A robotic pool cleaner rolls on two free side wheels at about 10 m/min, under water and among sand, and each may take 75 N when the machine is set down full of water. This part is the wheel's body: it carries a soft tyre 19 mm wide, 65 mm inside and 74 mm outside, and turns on a fixed 6 mm stainless axle whose 10 mm head, 2 mm thick, bears 15.3 mm outward from the tyre's inner side. The housing's wall stands 2.7 mm inward of that same side, nothing may project more than 20 mm outward of it, and 100,000 are needed a year.

At some 43 rpm the bearing needs no separate bush: polypropylene runs on wet stainless steel and doesn't mind chlorine. The bore is 17.3 mm long but tapered; even if only its narrowest 5 mm bear, 75 N presses them with 75 / (6 × 5) = 2.5 MPa.

Sand is the greater worry. The bore has 0.15 mm of play at its outer end and opens to nearly 0.5 mm at the inner end. Grit finer than 0.15 mm washes through. Coarser grains can enter at the inner end but can't leave at the outer one, so they may wedge in the taper and wear the bore; a run in sandy water must show how fast, before the mould is made. The same taper releases the mould's core.

The hub reaches 2.3 mm inward, which leaves 0.4 mm to the housing, and ends 0.3 mm short of the axle's head. The outer face is dished there, so the head lies below the tyre's side.

A 2.6 mm web at the outer face closes the wheel, and six ribs behind it tie hub to rim. The rim tapers by 0.3 mm in radius, and the tyre is moulded over it after the wheel itself is injection moulded.

The part in FreeCAD (millimetres):

```python
"""Wheel. About the axle (z), from the tyre's inner side."""

from math import radians, tan
import FreeCAD as App
import Part
from FreeCAD import Vector

BORE_DRAFT = 0.7
LEAST_DRAFT = 0.55
WHEEL_W = 19
RIM_D = 65
WHEEL_HUB_D = 12
WHEEL_HUB_IN = 2.3
WHEEL_HUB_OUT = 15
AXLE_D = 6
RUN_PLAY = 0.15


def pad(x, length, width, z0, z1, draft):
    """A drafted rib centred at x, length x width at z0; it narrows down to z1."""
    inset = (z0 - z1) * tan(radians(draft))
    x0, x1, y1 = x - length / 2, x + length / 2, width / 2
    # a wedge tapers along y, so it is stood up afterwards
    block = Part.makeWedge(x0 + inset, z1, -y1 + inset, -y1, x0,
                           x1 - inset, z0, y1 - inset, y1, x1)
    block.rotate(Vector(0, 0, 0), Vector(1, 0, 0), 90)
    return block


def turned(points):
    """A solid of revolution about z through (radius, z)."""
    outline = [Vector(r, 0, z) for r, z in points]
    face = Part.Face(Part.makePolygon(outline + outline[:1]))
    return face.revolve(Vector(0, 0, 0), Vector(0, 0, 1), 360)


rim, hub, bore, web = RIM_D / 2, WHEEL_HUB_D / 2, (AXLE_D + RUN_PLAY) / 2, WHEEL_W - 2.6
wheel = turned([
    (bore + (WHEEL_HUB_IN + WHEEL_HUB_OUT) * tan(radians(LEAST_DRAFT)), -WHEEL_HUB_IN),
    (hub - 0.2, -WHEEL_HUB_IN),
    (hub + 0.1, WHEEL_HUB_OUT - 2.6),
    (9, WHEEL_HUB_OUT - 2.6),
    (13, web),
    (rim - 2.7, web),
    (rim - 2.4, 0),
    (rim - 0.3, 0),
    (rim, WHEEL_W - 1.5),
    (rim, WHEEL_W),
    (12, WHEEL_W),
    (8, WHEEL_HUB_OUT),
    (bore, WHEEL_HUB_OUT),
])

# ribs
rib = pad((rim + hub) / 2 - 1.1, rim - hub + 0.2, 1.8, web + 0.1, 2, BORE_DRAFT)
ribs = [rib.rotated(Vector(0, 0, 0), Vector(0, 0, 1), 60 * k) for k in range(6)]
for r in ribs:
    wheel = wheel.fuse(r).removeSplitter()
wheel = wheel.cut(turned([(0, WHEEL_HUB_OUT), (8, WHEEL_HUB_OUT), (12, WHEEL_W), (0, WHEEL_W)]))

result = wheel.removeSplitter()
Part.show(result)
```
